This latch holds a 3.2 kg transformer on a 35 mm rail. It slides under a steel deck with a downturned lip. Measure inward from the lip's inner face, down from the deck's underside and sideways from the centre line, in mm.

- Lip: 18 wide, 1.52 thick, reaching 2.98 down, bent to an inside radius of 1.25.
- Rail edge: 11.23 in, 0.7 down, 1 or 1.5 thick.
- Two guides: upper faces 3.22 down, 3.28 to 9.03 in, from 7.45 to about 9 sideways.
- Deck window: 3.8 wide, 5.08 to 10.73 in.
- Two springs on the lip: 4.6 sideways, 2.33 down, 2.8 across, 12.6 free, 9.6 fitted, 1.7 N/mm.
- Panel: 5.48 down.

The rail must push it open. A screwdriver outside the lip releases it with 40 N at most. It enters from the rail side and must stay captive. A knock can make the rail pull on it with 290 N, though the guides yield near 220 N. Dry, 40 °C; 20,000 a year.

Pressing on, holding and releasing all happen at the nose. A ramp of 45 to 50° below lets the rail drive the slider outward. A 50° wedge above draws lips of 1 and 1.5 mm up against their seat.

At its inner stop the nose reaches 1.9 mm past the rail's edge. Clearing it compresses the springs 4.9 mm: 2 × 1.7 × 4.9 = 17 N, before friction. The body meets the lip after 3.2 mm, at 21 N. A 7.5 × 3.8 mm slot in the pull tab takes the screwdriver.

Wings 1.75 mm wide ride on the guides with 0.05 mm below them. A sprung arm, 1.2 mm thick and 6.3 mm long, carries a barb that catches 0.7 mm in the deck window. Going in strains it about 1.5 × 1.2 × 0.7 / 6.3² = 3%, so I use unfilled PA6.

It is injection moulded. The opening under the arm gives it room to bend and lets the mould form it without a slide.

The 290 N case is not met, because the guides yield first; screw the unit down where it can occur.

The part in FreeCAD (millimetres):

```python
"""Slider, drawn at its inner stop.

x runs sideways from the centre line, y inward and z up from the panel:
the lip's inner face is at y = -28.48, the deck's underside at z = 5.48.
"""

from math import radians, tan
import FreeCAD as App
import Part
from FreeCAD import Vector

DRAFT = 0.5
CORE_Z = 7
PLATE_T, PLATE_R = 1.52, 1.25
DECK_Z = CORE_Z - PLATE_T
EAR_Y = -30
RAIL_W, RAIL_LIP, DEEP_LIP = 35, 1, 1.5
RAIL_Y = 35.5 / 2
RAIL_CATCH = 1.9
BEAD_H = 0.7
RAIL_Z, RAIL_EDGE = DECK_Z - BEAD_H, RAIL_Y - RAIL_W
GUIDE_TIP = 7.45
GUIDE_Z = 1.5
WEDGE = 50  # slope on the slider's nose, which draws the rail's lips up against their seat
BARB_WINDOW = (-1.9, -23.4, 1.9, -RAIL_Y)
SLIDER_X, SLIDER_END, SLIDER_Z, PULL_TOP, SLIDER_TOP = GUIDE_TIP - 0.25, -36, 0.25, 2, DECK_Z - 0.15
SLIDER_TRAVEL, SLIDER_BITE = 3.2, 0.25  # a rail holds it off its barb by the bite, so that the springs press on the rail
NOSE_Y, NOSE_Z = RAIL_EDGE + RAIL_CATCH, RAIL_Z - DEEP_LIP - 0.25
RAMP = [(RAIL_EDGE - 0.5, SLIDER_Z), (RAIL_EDGE + 0.9, SLIDER_Z + 1.4), (NOSE_Y, NOSE_Z - 0.2)]  # 45, then 50 degrees
SPRING_SEAT = EAR_Y + PLATE_T
SLIDER_FACE = SPRING_SEAT + SLIDER_TRAVEL
TOOL_SLOT = (-3.75, -32.6, 3.75, -28.8)
ARM_W, ARM_T, ARM_SLOT, BARB_H, BARB_L, WING_W = 2.6, 1.2, 4.4, 0.85, 2.4, 1.75
COIL_D = 2.8
COIL_L = 9.6
COIL_X = 4.6
COIL_Z = 3.15


def extrusion(x0, x1, *points):
    """A solid from x0 to x1 whose profile has these (y, z) corners."""
    corners = [Vector(x0, y, z) for y, z in points]
    return Part.Face(Part.makePolygon(corners + corners[:1])).extrude(Vector(x1 - x0, 0, 0))


def rect(u0, v0, u1, v1, z):
    return Part.makePolygon([Vector(u0, v0, z), Vector(u1, v0, z), Vector(u1, v1, z), Vector(u0, v1, z), Vector(u0, v0, z)])


def tapered(u0, v0, u1, v1, z0, z1, taper):
    """A block on a rectangle at z0 that narrows towards z1."""
    inset = abs(z1 - z0) * tan(radians(taper))
    return Part.makeLoft([rect(u0, v0, u1, v1, z0), rect(u0 + inset, v0 + inset, u1 - inset, v1 - inset, z1)], True, True)


arm_root, arm_tip, arm_z = SLIDER_FACE + 1.2, BARB_WINDOW[3], SLIDER_TOP - ARM_T
brow_y = SLIDER_FACE + 0.8  # clears the bend of the plate's lip
wing_z = GUIDE_Z + PLATE_T / 2 + 0.05
wedge = [(RAIL_EDGE + SLIDER_BITE + (slot - RAIL_LIP) / tan(radians(WEDGE)), RAIL_Z - slot) for slot in (DEEP_LIP + 0.1, RAIL_LIP - 0.4)]

# pull tab, body, and nose with its ramp below and its wedge above
half = extrusion(0, SLIDER_X, (SLIDER_END, SLIDER_Z), *RAMP, (NOSE_Y, NOSE_Z), *wedge, (wedge[1][0], SLIDER_TOP),
                 (brow_y, SLIDER_TOP), (SLIDER_FACE, DECK_Z - PLATE_R), (SLIDER_FACE, PULL_TOP), (SLIDER_END, PULL_TOP))
corner = [e for e in half.Edges if e.CenterOfMass.x > SLIDER_X - 0.001 and e.CenterOfMass.y < SLIDER_END + 0.001]
half = half.makeFillet(0.4, corner)
# wing that rides on the guide
half = half.fuse(tapered(SLIDER_X - 0.5, brow_y, SLIDER_X + WING_W, -RAIL_Y, wing_z, SLIDER_TOP, 1)).removeSplitter()
# spring channel
half = half.cut(tapered(COIL_X - COIL_D / 2 - 0.15, TOOL_SLOT[3] - 0.5, COIL_X + COIL_D / 2 + 0.15, SPRING_SEAT + COIL_L + 0.03,
                        SLIDER_TOP, COIL_Z - COIL_D / 2 - 0.05, DRAFT))
slider = half.fuse(half.mirror(Vector(0, 0, 0), Vector(1, 0, 0))).removeSplitter()
slider = slider.cut(tapered(*TOOL_SLOT, 0, DECK_Z, DRAFT))
slider = slider.cut(tapered(-ARM_SLOT / 2, arm_root, ARM_SLOT / 2, NOSE_Y + 1, 0, DECK_Z, DRAFT))
# springy arm whose barb keeps the slider in
arm = extrusion(-ARM_W / 2, ARM_W / 2, (arm_root - 0.2, arm_z - 0.5), (arm_root + 0.6, arm_z), (arm_tip, arm_z),
                (arm_tip, SLIDER_TOP + BARB_H), (arm_tip - 0.5, SLIDER_TOP + BARB_H), (arm_tip - BARB_L, SLIDER_TOP),
                (arm_root - 0.2, SLIDER_TOP))

result = slider.fuse(arm).removeSplitter()
Part.show(result)
```
